Please design the grip for a pull rod on the front of a laboratory instrument. Users pull it up to 63 mm out and push it back, many times a day, with dry or wet fingers.

The front face of the housing is zero. The rod is 6 mm stainless steel, and the 12 mm at its front end are knurled, from 5 mm behind zero to 7 mm ahead of it. The rod passes a bush whose 18 mm flange faces forward 8 mm behind zero; the grip must not touch it when pushed in. Round the rod the housing is scooped out 46 mm wide and 10 mm deep, so fingers can reach behind the grip.

Pulls reach 50 N. Turning the grip also screws the rod in and out by hand, so it must neither slip nor come off. We build 3,000 a year, and money for tooling is short.

A round grip can be turned from bar, which spares a mould at 3,000 a year. Acetal cuts cleanly, feels smooth and isn't harmed by wet hands.

The head is 18 mm across and the neck 10 mm, which gives the fingers a 4 mm lip to pull on. A hollow curve joins them, and the rim is rounded to 1.2 mm in front. The grip is 19 mm long. It ends 5 mm behind the housing's front face, which leaves 3 mm to the bush's flange.

The hole is 5.9 mm wide and 12 mm deep, as long as the knurl. The 6 mm rod is pressed in for good, and the knurl bites against both pull and turning. A 50 N pull spreads over π x 5.9 x 12 = 222 mm², about 0.2 MPa. The neck keeps a wall of 2 mm round the hole, and 7 mm of solid material remain in front. The holding force of the pressed joint is still to be tested.

CAD program (OpenSCAD, mm):

```openscad
// Rod knob, turned about z. Its front end is z = 0, which lies 14 mm ahead of the housing's front face when pushed in; z points into the housing.

$fn = 96;

GRIP_L = 19;
GRIP_D = 18;
KNURL_L = 12;
KNURL_HOLE = 5.9;

ARC_STEPS = 16;
eps = 0.01;

GRIP_PROFILE = [[GRIP_D / 2, 0, 1.2], [GRIP_D / 2, 2.5, 1], [5.2, 8, 14], [5, GRIP_L]];

function xy(c) = [c[0], c[1]];
function unit(v) = v / norm(v);

// Points of an arc of radius r that rounds corner p between its neighbours a and b.
function rounded(a, p, b, r) =
    let (
        u = unit(a - p),
        v = unit(b - p),
        half = acos(u * v) / 2,
        centre = p + unit(u + v) * r / sin(half),
        start = p + u * r / tan(half) - centre,
        from = atan2(start[1], start[0]),
        sweep = sign(cross(v, u)) * (180 - 2 * half)
    )
    [for (i = [0 : ARC_STEPS])
        let (t = from + sweep * i / ARC_STEPS)
        centre + r * [cos(t), sin(t)]];

// A face through corners [u, v] or [u, v, radius].
module outline(corners) {
    n = len(corners);
    polygon([for (i = [0 : n - 1])
        let (c = corners[i])
        each len(c) == 3
            ? rounded(xy(corners[(i + n - 1) % n]), xy(c), xy(corners[(i + 1) % n]), c[2])
            : [c]]);
}

// A solid of revolution through corners [r, z].
module turned(corners) {
    rotate_extrude() outline(corners);
}

difference() {
    turned(concat([[0, 0]], GRIP_PROFILE, [[0, GRIP_L]]));
    translate([0, 0, GRIP_L - KNURL_L])
        cylinder(d = KNURL_HOLE, h = KNURL_L + eps);
}
```
